When a pool cleaner is lifted out, about 10 litres must leave its hull quickly; while it runs, the pump's suction must not draw water in by the same way. The part closes the drain windows from outside and opens by the weight of the water.

Datum is the axle of the rear roller, which is 38 mm in radius. The hull wall arches round it at 42 mm, then runs down and forward at 20° from upright to 19 mm below the axle. Eight columns of windows at 22 mm pitch, each 18.8 wide, lie between 16 below and 16 above. Six upright 4 mm holes pierce the 2.6 mm wall 24.5 ahead of the axle, at 11, 30 and 72 mm either side of the middle. Screws at ±47, 30 ahead, need a driver from below. Chlorinated water; 100,000 yearly.

It has to bend at a touch for years in chlorine, so it is EPDM, pressed in a two-part mould. A rigid flap would need a hinge in a gap of 4 mm.

The sheet is 2 thick and follows the wall from the arch down to the hull's lower edge. That leaves 2 to the roller at the arch. Lower down the wall slants away and the free edge has some 15 to swing. It is 184 wide, which covers the outermost windows with about 5 to spare. Suction inside the hull presses it onto the wall; water inside pushes it off.

Six plugs are moulded on. Their 3.9 stems fill the 4 mm holes, and tapered heads, 5.4 at the widest, are pulled through and hold without screws. They sit along the top, so everything below is free to move. The heads alone can't be pulled: they are 3 tall, the upright holes run 3.2 through the sloping wall, and so nothing of them stands out inside to grip when a head jams in its hole. Each head therefore has a tail 3 thick and 20 long on its tip, which is pulled with pliers from inside the hull and cut off once the plug is in. The plugs strip out of the mould by stretching. Two 10 mm holes let the driver and screws through.

CAD program (CadQuery, mm):

```python
"""Drain flap. x is measured from the cleaner's middle, y runs forward and z up; the rear roller's axle lies at y = -298.5, z = 35."""

import math
import cadquery as cq

WELL = 9.0
TRACK_MODULE = 3
FRONT_TEETH = 40
REAR_TEETH = 20
FRONT_R, REAR_R = TRACK_MODULE * FRONT_TEETH / 2, TRACK_MODULE * REAR_TEETH / 2  # to the middle of the band
BAND = 3
TREAD = 3.5
WHEELBASE = 300
REAR_AXLE = (-math.sqrt(WHEELBASE**2 - (FRONT_R - REAR_R) ** 2), REAR_R + BAND / 2 + TREAD)
REAR_BRUSH_R = 38
FLOOR = 16
REAR_TUNNEL = REAR_BRUSH_R + 4
HINGE_X = 47
HINGE_SCREW_Y = -268.5
DRAIN_PITCH = 22
DRAIN_SLANT = 20
FLAP_PLUGS, PLUG_D = [(s * x, -274) for s in (-1, 1) for x in (11, 30, 72)], 4
TAIL_D, TAIL = 3, 20  # each plug is pulled in by its tail, which is then cut off


def rear_tunnel(grow):
    """The room of the rear brush. Its lower wall slants away, so that the drain flap has room to open."""
    (y, z), r, slant = REAR_AXLE, REAR_TUNNEL + grow, math.radians(DRAIN_SLANT)
    corner = y + r * math.tan(math.pi / 4 - slant / 2)
    return (
        cq.Workplane("YZ")
        .polyline([(corner + (z + r) * math.tan(slant), 0), (corner, z + r), (y - 90, z + r), (y - 90, 0)])
        .close()
        .extrude(300, both=True)
        .faces(">Z")
        .edges(">Y")
        .fillet(r - 0.2)
    )


def plug(place, z, root):
    """A rubber stem with a head that is pulled through its hole by a tail and seats at z."""
    r = PLUG_D / 2
    return (
        cq.Workplane("XZ")
        .polyline([(0, root), (r - 0.05, root), (r - 0.05, z), (r + 0.7, z), (r + 0.7, z + 1), (TAIL_D / 2, z + 3),
                   (TAIL_D / 2, z + 3 + TAIL), (0, z + 3 + TAIL)])
        .close()
        .revolve(360, (0, 0), (0, 1))
        .translate((place[0], place[1], 0))
    )


# A sheet that follows the rear tunnel down to the floor
half_width = 4 * DRAIN_PITCH + 4
room = (
    cq.Workplane("XY")
    .box(2 * half_width, 281 - 240, 90 - (FLOOR + 0.3), centered=False)
    .translate((-half_width, -281, FLOOR + 0.3))
)
flap = rear_tunnel(-0.03).cut(rear_tunnel(-2)).intersect(room)

# Pull-through plugs
for p in FLAP_PLUGS:
    flap = flap.union(plug(p, 74.15, 66).cut(rear_tunnel(-1)))

# Holes for the hinge screws and their driver
holes = (
    cq.Workplane("XY", origin=(0, 0, 40))
    .pushPoints([(-HINGE_X, HINGE_SCREW_Y), (HINGE_X, HINGE_SCREW_Y)])
    .circle((WELL + 1) / 2)
    .extrude(80 - 40)
)
flap = flap.cut(holes)

result = flap
```
